This upright stands at the front corner of the end bay in a welded dispensing-machine cabinet. Heights are from its lower end.

- It reaches from 0 to 495 mm, where the hood's skirt begins.
- Two 40 × 40 mm end rails butt against its inner side, centred at 20 and 475 mm. A 40 × 40 mm side rail meets it at 20 mm.
- An M12 levelling-foot mount is to be welded into its lower end.
- A removable cover lies on its outer end face. Three 4.2 mm tapping screws hold it at 67.5, 247.5 and 427.5 mm, 23.5 mm back from the post's front face.
- Load: half of the machine's 150 kg, with resin and work, when it rocks on two feet: 740 N.
- Indoor use, with resin spills wiped off. 200 a year.

The rails set the section. A 40 mm square tube gives each of them a flat face to weld to, and its open end takes the foot mount. Strength hardly matters: a 1.5 mm wall leaves about 225 mm² of steel, so 740 N makes 3 MPa. The wall is there for welding and for the screws.

I saw the tube square to 495 mm and drill three 3.3 mm pilots through the outer wall only, in which the 4.2 mm screws form their own thread. The pilots lie 3.5 mm off the tube's centreline, because the cover's screw line is 23.5 mm from the front face and the middle is at 20. A jig holds that offset and the spacing. S235 welds readily, and powder coating after welding covers the joints as well.

CAD program (FreeCAD, mm):

```python
"""Front end post, lying along x: its lower end is at x = 0, its front face toward +y, its outer end face toward +z."""

import FreeCAD as App
import Part
from FreeCAD import Vector

X, Z = Vector(1, 0, 0), Vector(0, 0, 1)
DEPTH = 600
UNDERSIDE = 60
TUBE, TUBE_WALL, TUBE_R = 40, 1.5, 3
PANEL_T = 1.5
END_TOP = 555
TAPPING_PILOT = 3.3
COVER_Z = 307.5
COVER_SCREWS = [(y, z) for y in (-275, 275) for z in (-180, 0, 180)]


def rounded_bar(length, w, h, r):
    bar = Part.makeBox(length, w, h, Vector(0, -w / 2, -h / 2))
    return bar.makeFillet(r, [e for e in bar.Edges if abs(e.tangentAt(e.FirstParameter).dot(X)) > 0.9])


def box_tube(length, w=TUBE, h=TUBE, wall=TUBE_WALL):
    """Along x from 0, w wide in y."""
    outside = rounded_bar(length, w, h, TUBE_R)
    inside = rounded_bar(length, w - 2 * wall, h - 2 * wall, TUBE_R - wall)
    return outside.cut(inside)


HALF = TUBE / 2
END_POST_HOLES = [(COVER_Z + z - UNDERSIDE, -(DEPTH / 2 - PANEL_T - HALF - abs(y))) for y, z in COVER_SCREWS[:3]]

post = box_tube(END_TOP - UNDERSIDE)
# through the outer end wall only
drills = [Part.makeCylinder(TAPPING_PILOT / 2, 3 * TUBE_WALL, Vector(x, y, HALF - 2 * TUBE_WALL), Z)
          for x, y in END_POST_HOLES]

result = post.cut(drills)
Part.show(result)
```
